Wires leave a drone's sealed electronics bay through a plastic-lined hole in a frame tube. The hole must be closed round them against spray, dust and washing water.

- Datum: the centre of the liner's bore, which is 22 mm. Its flat flange is 28.7 mm across and faces the bay; the bore's edge there is rounded by 0.6 mm.
- Five round leads pass: one of 6 mm, two of 5 mm and two of 3 mm. They may be spread over the bore as the designer likes.
- The leads already have plugs and lugs on, which are larger than the leads.
- No pressure, but vibration and wet chemicals.
- Should be replaceable if a lead is changed.
- 80 a year.

A moulded gland with five holes would need a tool, so I use a disc cut from 3 mm EPDM sheet. EPDM stands water, sun and water-based sprays, and there is no petrol here.

The disc is 28 mm across and lies on the liner's flange, with 3 mm of overlap all round the bore, of which 2.4 mm is flat and takes the adhesive. In a hole of the lead's own diameter the rubber only just touches it, and a lead that is 0.1 mm thin leaves a gap that lets washing water in. The holes are therefore smaller, so that the rubber grips: 5.5 mm for the 6 mm lead, 4.5 mm for the 5 mm leads and 2.7 mm for the 3 mm leads. A lead that is 0.1 mm thin is then still at least 0.2 mm larger than its hole.

The holes are spread so that none comes nearer than 1.1 mm to the bore's edge and at least 3.2 mm of rubber stays between neighbours. The two 5 mm leads lie above the middle with a 3 mm lead over them. The 6 mm lead and the other 3 mm lead lie below.

Since the plugs cannot pass, the fitter slits the disc from its edge to each hole, lays it round the leads and glues it shut. The tight holes pull the slits open, so he holds them closed until the glue has set. To change a lead, he cuts the disc away and fits a new one.

CAD program (build123d, mm):

```python
"""Right duct grommet."""

import math
from collections import namedtuple
from build123d import *

LEFT = -1
RIGHT = 1
BUSH_D = 12
DOWEL_D = 5
CUT = Mode.SUBTRACT
UP = (0, 0, 1)
PITCH = {2: 0.4, 3: 0.5, 4: 0.7, 5: 0.8, 6: 1, 8: 1.25, 10: 1.5, 12: 1.75, 16: 2}
Bore = namedtuple("Bore", "at along d depth kind", defaults=["through"])  # kind: through, reamed, tapped, blind tapped


def tan(degrees):
    return math.tan(math.radians(degrees))


def facing(at, z_dir):
    return Location(Plane(origin=at, z_dir=z_dir))


def outline(corners, plane=Plane.XY):
    """A face from corners (u, v), or (u, v, radius) where they are rounded."""
    spots = [Vector(c[0], c[1]) for c in corners]
    ends, edges = [], []
    for k, corner in enumerate(corners):
        p, a, b = spots[k], (spots[k - 1] - spots[k]).normalized(), (spots[(k + 1) % len(spots)] - spots[k]).normalized()
        if len(corner) > 2 and corner[2]:
            half = math.acos(a.dot(b)) / 2
            back, crown = corner[2] / math.tan(half), corner[2] * (1 / math.sin(half) - 1)
            ends.append((p + a * back, p + (a + b).normalized() * crown, p + b * back))
        else:
            ends.append((p, None, p))
    for (start, middle, end), following in zip(ends, ends[1:] + ends[:1]):
        if middle is not None:
            edges.append(Edge.make_three_point_arc(start, middle, end))
        if (following[0] - end).length > 1e-6:
            edges.append(Edge.make_line(end, following[0]))
    return plane * Face(Wire(edges))


def oblong(x0, x1, y0, y1, r=0):
    return [(x0, y0, r), (x1, y0, r), (x1, y1, r), (x0, y1, r)]


def prism(corners, start, end, plane=Plane.XY, mode=Mode.ADD):
    extrude(outline(corners, plane.offset(start)), amount=end - start, dir=plane.z_dir, mode=mode)


def hole_lead(d):
    """The chamfer at a reamed hole."""
    return 1 if d >= BUSH_D else 0.4


def drill(bores):
    """Cuts a table of holes. A blind thread ends in three pitches of tap drill and its point."""
    tools = []
    for at, along, d, depth, kind in bores:
        if kind == "blind tapped":
            core, deep = (d - PITCH[d]) / 2, depth + 3 * PITCH[d]
            section = outline([(0, 0), (d / 2, 0), (d / 2, depth), (core, depth), (core, deep), (0, deep + core * tan(31))], Plane.XZ)
            tools.append(facing(at, along) * Solid.revolve(section, 360, Axis.Z))
        elif kind == "reamed":
            section = outline([(0, 0), (d / 2 + hole_lead(d), 0), (d / 2, hole_lead(d)), (d / 2, depth), (0, depth)], Plane.XZ)
            tools.append(facing(at, along) * Solid.revolve(section, 360, Axis.Z))
        else:
            tools.append(Solid.make_cylinder(d / 2, depth, Plane(origin=at, z_dir=along)))
    add(tools, mode=CUT)


CLINCH_HOLE = 4.2
GROMMET_T = 3
SNUG = {3: 2.7, 5: 4.5, 6: 5.5, 8: 7.5}  # a grommet's hole for each lead, smaller so that the rubber grips
Lane = namedtuple("Lane", "d across up")  # where a lead passes a grommet
DUCT_LANES = {1: Lane(5, -5.5, 4.5), 0: Lane(3, 0, 8.5), -1: Lane(5, 5.5, 4.5)}
DUCT_FLOOR = {LEFT: (Lane(8, -4.8, -4), Lane(8, 4.8, -4)), RIGHT: (Lane(6, -4.8, -4), Lane(3, 4.8, -4))}  # the generator's leads; the engine's and the stop button's
Plate = namedtuple("Plate", "rim t windows holes tapped clinched dowelled", defaults=[()] * 5)  # holes: (x, y, d); tapped M3, drilled for clinching and for spring pins: (x, y)


def sized(spots, d):
    return [(x, y, d) for x, y in spots]


def lead_grommet(rim, lanes, side=RIGHT):
    """Slit from its edge to each hole, and glued shut round the leads; the slits are left out"""
    return Plate(rim, GROMMET_T, holes=[(side * across, up, SNUG[d]) for d, across, up in lanes])


DUCT_GROMMETS = {side: lead_grommet(oblong(-14, 14, -14, 14, 14), [*DUCT_LANES.values(), *DUCT_FLOOR[side]], side) for side in (LEFT, RIGHT)}
p = DUCT_GROMMETS[RIGHT]

with BuildPart() as sheet:
    prism(p.rim, 0, p.t)
    for window in p.windows:
        prism(window, 0, p.t, mode=CUT)
    holes = [*p.holes, *sized(p.tapped, 3), *sized(p.clinched, CLINCH_HOLE), *sized(p.dowelled, DOWEL_D)]
    if holes:
        drill([Bore((x, y, 0), UP, d, p.t) for x, y, d in holes])

result = sheet.part
```
